The tong head of a forging manipulator is a welded box with two main plates, one on each side of its middle plane. Design that plate. The datum is the front face of the head's round flange, on its axis; x runs forward.

- Clamp parts slide and swing between the plates, up to 128 mm from the middle plane.
- Tong pins cross the head at x = 1,092, 320 mm to each side of the axis. The tongs' hubs are 250 mm in diameter and reach 169 mm from the middle plane.
- Outer cheeks, 50 mm thick, hold the pins. They lie against the plates from x = 692 forward. Their pin bosses are 300 mm in diameter and start 175 mm from the middle plane.
- The flange's M24 bolts stand on a 790 mm circle, the first at 7.5 degrees from the plate's plane, then every 15.
- Load at the flange: 300 kN m of bending in any direction, and 1,005 kN of pull from the clamp.
- Radiant heat and scale. Twelve a year.

Bending comes from every side as the head turns, so the plate is wide where it meets the flange: 660 mm, in 50 mm S355. The pair stands 260 mm apart inside, at least 2 mm clear of the moving parts. With the plates on edge, 300 kN m gives 41 MPa, and the clamp's pull adds 15.

The width at the flange stops 35 mm short of the nearest bolt's axis, which leaves room for the bolt's head.

Further forward the tong hubs reach past the plates' inner faces. So each plate narrows from x = 702 to a waist of 320 mm, which clears the hubs by 35 mm and the cheeks' bosses by 10. There the outer cheeks share the load. Radii of 40 and 80 mm ease the change of width.

The plate is 1,297 mm long, plasma-cut from flat stock, with its edges broken. It needs no machining, since the seats are finished after the head is welded.

CAD program (CadQuery, mm):

```python
"""Neck plate. X runs forward, with the flange's front face at x = 298; z runs outward from the plate's inner face."""

import cadquery as cq

EDGE_BREAK = 0.5  # on the cut edges that a hand meets, before painting
WALL = 50
FLANGE_X = 250
HEAD_FLANGE_T = 48
NECK_HALF = 330
NECK_KNEE_X = 1000
NECK_WAIST = (1200, 160)
HEAD_FRONT_X = 1595


def mirrored(half):
    """Closes an outline that is symmetric about the x axis."""
    return [*half, *[(x, -y) for x, y in reversed(half)]]


NECK_X = FLANGE_X + HEAD_FLANGE_T

plate = (
    cq.Workplane("XY")
    .polyline(mirrored([(NECK_X, -NECK_HALF), (NECK_KNEE_X, -NECK_HALF), (NECK_WAIST[0], -NECK_WAIST[1]), (HEAD_FRONT_X, -NECK_WAIST[1])]))
    .close()
    .extrude(WALL)
)
plate = plate.edges("|Z").filter(lambda edge: abs(edge.Center().x - NECK_KNEE_X) < 0.001).fillet(40)
plate = plate.edges("|Z").filter(lambda edge: abs(edge.Center().x - NECK_WAIST[0]) < 0.001).fillet(80)
plate = plate.faces("<Z or >Z").edges().chamfer(EDGE_BREAK)

result = plate
```
